- Lid of a toy car's gear case and upper half of all its shaft seats. x from the centre line, y from mid-wheelbase, z from the shaft plane, where it meets the case.
- Case outline: x ±31.2 for y 20 to 42.9, then ±15.6 to y 72.8, with pads out to ±17.4 at y 48.8 to 53.2 (second pin) and 58.5 to 65.5 (axles).
- Two motors at y 31.5, |x| 12.5 to 37.5: 20.1 wide, 15.1 high, 6.1 noses. They need air.
- Pins, 2 mm: y 40.5 (22 long), y 51 (32 long). Axles, 4 mm: y 62, with outer seats at |x| 35.5 to 42.3. Gear tips reach z 8.85.
- Case bosses for 2.3 mm screws: x ±21.4, y 47.2, with 5 mm spigots 1.2 high; x ±38, y 55.8 and 68.2.
- An axle lifts its outer seat with about 140 N when a hand leans on the car. Body ribs bear on these seats at z 5.4.
- 200,000 a year; the rear case takes the same piece, turned round.

Every shaft lies in the joint, so one flat-parted ABS moulding can hold the upper half of every seat. One core forms them all, which fixes the gear centres in the tool and leaves nothing to adjust on the line. The spigots enter 5.1 mm sockets and align the cover with the case before any screw goes in.

The roof is 1.1 mm thick and its top is at z 10.5. That leaves 9.4 mm inside, 0.55 above the largest gear's tips. Over each motor the roof has an opening of 12.5 x 15 mm for air.

The axle's lift is the hard load. An arm runs out over each axle to a cap 6.8 mm long with a 4.1 mm seat. Screws stand 6.2 mm to each side of the axle, so even without help from the body's rib each holds 70 N. The cap's top is at 5.4 mm, where that rib bears on it.

The part in build123d (millimetres):

```python
"""Gear cover. Closes one gear case, and is the upper half of the seats of two motors, two pins and two axles.
Here z counts from the ground, so the shaft plane lies at z = 35."""

import math
from build123d import *

WHEELBASE = 124
WHEEL_D = 70
AXLE_Y = WHEELBASE / 2
SEAM = WHEEL_D / 2  # height of all shafts above the ground, where cover and case meet
DRAFT, RIB_DRAFT = 1.5, 0.6  # degrees
CLEAR_D = 2.6
BOSS_D = 5
SPIGOT = 1.2  # height of the case's spigots
MODULE = 0.5
STAGES = [(8, 28), (10, 32), (10, 34)]  # teeth of pinion and wheel
CENTRES = [MODULE * (a + b) / 2 for a, b in STAGES]
MOTOR_Y, FIRST_Y, SECOND_Y = (AXLE_Y - sum(CENTRES[k:]) for k in range(3))
MOTOR_D = 20.1
MOTOR_FLATS = 15.1
MOTOR_X = 12.5
MOTOR_BOSS_D = 6.1
MOTOR_BOSS_H = 1.6
CENTRE_WALL, END_PLAY = 1.4, 0.25  # every gear floats this much each way, and passing wheels stand 1 or more apart
HUB_X = CENTRE_WALL / 2 + END_PLAY
FIRST_X = (HUB_X, 2, 4.5, 8.15)  # hub, wheel, pinion, end
SECOND_X = (HUB_X, 5.5, 8, 13.15)  # hub, wheel, pinion, end
OUTPUT_X = (HUB_X, 9.2, 12.2, 14.15)  # nose, wheel, hub, end
PIN_D = 2
FIRST_PIN_L = 22
SECOND_PIN_L = 32
AXLE_D = 4
LEAD_IN = 0.25  # chamfer of the gears' bores and hubs and of the shafts' seats
RUNNING, BEARING = 0.2, 0.1  # play on the diameter: in general, and where it sets a mesh
CASE_Y, MOTOR_WALL_Y, CASE_END_Y, CASE_X, PAD_X, GEAR_CASE_X, CASE_H = 20, 42.9, 72.8, 31.2, 17.4, 15.6, 10.5
CASE_WALL, PIN_PAD_W, CENTRE_WALL_Y = 1.2, 4.4, 37.5
MOTOR_VENT = (15, 27.5, 24, 39)
AXLE_SEAT_X = (35.5, 42.3)
AXLE_SEAT_W = 7
AXLE_CAP_H = 5.4
CAP_SCREW_X, CAP_SCREW_Y, LUG_AT, LUG_D = 38, 6.2, (21.4, 47.2), 7.2  # two screws flank each outer seat; a lug sits on a spigot of the case
COVER_WALL, COVER_PAD_H = 1.1, 3.2
COVER_SCREWS = [LUG_AT, (CAP_SCREW_X, AXLE_Y - CAP_SCREW_Y), (CAP_SCREW_X, AXLE_Y + CAP_SCREW_Y)]


def slope(degrees):
    return math.tan(math.radians(degrees))


def both_sides(half):
    """The whole of a symmetric outline. A point on the middle line stands once."""
    return [(-x, y) for x, y in reversed(half) if x] + list(half)


def rectangle(x0, x1, y0, y1):
    return [(x0, y0), (x1, y0), (x1, y1), (x0, y1)]


def inset(points, by):
    """A polygon with its sides moved inward: by one distance, or by one for each side."""
    sides = list(zip(points, points[1:] + points[:1]))
    turn = math.copysign(1, sum(a[0] * b[1] - b[0] * a[1] for a, b in sides))
    normals = [(turn * (a[1] - b[1]) / math.dist(a, b), turn * (b[0] - a[0]) / math.dist(a, b)) for a, b in sides]
    by = by if isinstance(by, list) else [by] * len(points)
    moved = []
    for k, (x, y) in enumerate(points):
        (ax, ay), (bx, by_), a, b = normals[k - 1], normals[k], by[k - 1], by[k]
        det = ax * by_ - ay * bx
        moved.append((x + (a * by_ - b * ay) / det, y + (ax * b - bx * a) / det) if abs(det) > 1e-6 else (x + a * ax, y + a * ay))
    return moved


def contour(points, blend=0.0, smooth=()):
    """A closed wire through points in space. It curves through those listed in smooth; the other corners are blended."""
    points = [Vector(p) for p in points]
    corners = [k for k in range(len(points)) if k not in smooth]
    runs = [(points + points)[a:b + 1] for a, b in zip(corners, corners[1:] + [corners[0] + len(points)])]
    sides = [Edge.make_line(*run) if len(run) == 2 else Edge.make_spline(run) for run in runs]
    if not blend:
        return Wire(sides)
    sides = [side.trim(cut := min(blend / side.length, 0.4), 1 - cut) for side in sides]
    bends = [Edge.make_bezier(a @ 1, run[-1], b @ 0) for a, b, run in zip(sides, sides[1:] + sides[:1], runs)]
    return Wire([edge for pair in zip(sides, bends) for edge in pair])


def prism(plan, z0, z1, draft=DRAFT, blend=0.0, wall=0.0, past=0.0):
    """The plan at z0, drawn up or down to z1 and narrowing by the draft. wall moves its sides in, past starts it before z0."""
    bowed = [k for k, (x, _) in enumerate(plan) if x == 0]
    ends = [(z0 - math.copysign(past, z1 - z0), wall - past * slope(draft)), (z1, wall + abs(z1 - z0) * slope(draft))]
    return Solid.make_loft([contour([(x, y, z) for x, y in inset(plan, by)], blend, bowed) for z, by in ends], ruled=True)


def peg(x, y, d, z0, z1, draft=RIB_DRAFT):
    """A round boss or core pin, d across at z0, narrowing toward z1."""
    plane = Plane((x, y, z0), x_dir=(1, 0, 0), z_dir=(0, 0, z1 - z0))
    length = abs(z1 - z0)
    return Solid.make_cone(d / 2, d / 2 - length * slope(draft), length, plane) if draft else Solid.make_cylinder(d / 2, length, plane)


def rod(d, start, end):
    way = Vector(end) - Vector(start)
    return Solid.make_cylinder(d / 2, way.length, Plane(start, z_dir=way))


def slab(profile, x0, x1, blend=0.0):
    """A side profile (y, z) drawn across the car."""
    return Solid.extrude(Face(contour([(x0, y, z) for y, z in profile], blend)), (x1 - x0, 0, 0))


def pair(*shapes):
    """Shapes of the right side, and their mirror images."""
    return [*shapes, *(shape.mirror(Plane.YZ) for shape in shapes)]


def motor_can(grow, z0, z1):
    with BuildPart() as can:
        with BuildSketch(Plane.XY.offset(z0)):
            Circle((MOTOR_D + grow) / 2)
            Rectangle(MOTOR_D + 2, MOTOR_FLATS + grow, mode=Mode.INTERSECT)
        extrude(amount=z1 - z0)
    return can.part


def across(y, side=1):
    """The frame of a shaft at the seam: z outward to that side, x forward."""
    return Plane((0, y, SEAM), x_dir=(0, 1, 0), z_dir=(side, 0, 0))


def case_body(z, draft):
    """The front gear case with the pads round the second pin and the axles, from the seam down or up to z."""
    pads = [(x, y + way * wide / 2) for y, wide in ((SECOND_Y, PIN_PAD_W), (AXLE_Y, AXLE_SEAT_W))
            for x, way in ((GEAR_CASE_X, -1), (PAD_X, -1), (PAD_X, 1), (GEAR_CASE_X, 1))]
    plan = [(CASE_X, CASE_Y), (CASE_X, MOTOR_WALL_Y), (GEAR_CASE_X, MOTOR_WALL_Y), *pads, (GEAR_CASE_X, CASE_END_Y)]
    return prism(both_sides(plan), SEAM, z, draft)


def case_rooms(z):
    """Its rooms. A wall stands at each end of every gear; the motors lie open to the air."""
    back, front, nose = CASE_Y + CASE_WALL, CASE_END_Y - CASE_WALL, MOTOR_X - MOTOR_BOSS_H
    first, second, output = (places[-1] + END_PLAY for places in (FIRST_X, SECOND_X, OUTPUT_X))
    half, can, cradle = PIN_PAD_W / 2, MOTOR_X - 0.1, CASE_X - CASE_WALL
    gears = [(nose, back), (nose, FIRST_Y - half), (first, FIRST_Y - half), (first, MOTOR_WALL_Y - 0.8), (first + 0.8, MOTOR_WALL_Y),
             (output, MOTOR_WALL_Y), (output, SECOND_Y - half), (second, SECOND_Y - half), (second, SECOND_Y + half), (output, SECOND_Y + half),
             (output, front), (CENTRE_WALL / 2, front), (CENTRE_WALL / 2, CENTRE_WALL_Y)]
    beyond, within = MOTOR_WALL_Y + 0.5, MOTOR_WALL_Y - CASE_WALL
    motor = [(can, back), (cradle, back), (cradle, beyond), (PAD_X, beyond), (PAD_X, within), (can, within)]
    return [prism(both_sides(gears), SEAM, z, RIB_DRAFT, past=0.5), *pair(prism(motor, SEAM, z, RIB_DRAFT, past=0.5))]


def shaft_seat(d, y, x0, x1):
    """A round seat across the car, its lips chamfered where the seam halves it."""
    lips = both_sides([(d / 2 - LEAD_IN, -2 * LEAD_IN), (d / 2 + LEAD_IN, 0), (d / 2 - LEAD_IN, 2 * LEAD_IN)])
    return rod(d, (x0, y, SEAM), (x1, y, SEAM)).fuse(slab([(y + dy, SEAM + dz) for dy, dz in lips], x0, x1))


def case_seats():
    """Seats of motors, pins and axles. Those of the pins are blind."""
    right = [across(MOTOR_Y) * motor_can(BEARING, CASE_X - CASE_WALL - 1, CASE_X + 1),
             shaft_seat(MOTOR_BOSS_D + BEARING, MOTOR_Y, MOTOR_X - MOTOR_BOSS_H - 1, MOTOR_X + 1),
             shaft_seat(AXLE_D + BEARING, AXLE_Y, OUTPUT_X[-1], AXLE_SEAT_X[1] + 0.3)]
    return pair(*right) + [shaft_seat(PIN_D + 0.02, y, -length / 2 - END_PLAY, length / 2 + END_PLAY)
                           for y, length in ((FIRST_Y, FIRST_PIN_L), (SECOND_Y, SECOND_PIN_L))]


def cover_rooms():
    """The case's rooms, the channel over each axle, and the sockets for the case's spigots."""
    half = AXLE_SEAT_W / 2 - COVER_WALL
    channel = prism(rectangle(PAD_X, AXLE_SEAT_X[0], AXLE_Y - half, AXLE_Y + half), SEAM, SEAM + AXLE_CAP_H - COVER_WALL, past=0.5)
    socket = peg(*LUG_AT, BOSS_D + BEARING, SEAM - 0.5, SEAM + SPIGOT + RUNNING)
    return [*case_rooms(SEAM + CASE_H - COVER_WALL), *pair(channel, socket)]


(x, y), (start, end), pad = LUG_AT, AXLE_SEAT_X, SEAM + COVER_PAD_H
half, reach = AXLE_SEAT_W / 2 - 0.1, CAP_SCREW_Y + BOSS_D / 2 + 0.2
with BuildPart() as cover:
    add(case_body(SEAM + CASE_H, RIB_DRAFT))
    # over each axle an arm, whose end is the cap of the outer seat; beside each motor a lug
    add(pair(prism(rectangle(PAD_X - 1, end, AXLE_Y - half, AXLE_Y + half), SEAM, SEAM + AXLE_CAP_H),
             prism(rectangle(start - 0.3, end - 0.3, AXLE_Y - reach, AXLE_Y + reach), SEAM, pad, blend=2),
             peg(x, y, LUG_D, SEAM, pad), prism(rectangle(GEAR_CASE_X - 0.8, x, y - BOSS_D / 2, y + BOSS_D / 2), SEAM, pad)))
    vent = prism(rectangle(*MOTOR_VENT), SEAM + CASE_H - 2, SEAM + CASE_H + 1, -DRAFT, 2)
    add([*cover_rooms(), *case_seats(), *pair(vent)], mode=Mode.SUBTRACT)
    with Locations(*[(*at, pad) for at in both_sides(COVER_SCREWS)]):
        Hole(CLEAR_D / 2)

result = cover.part
```
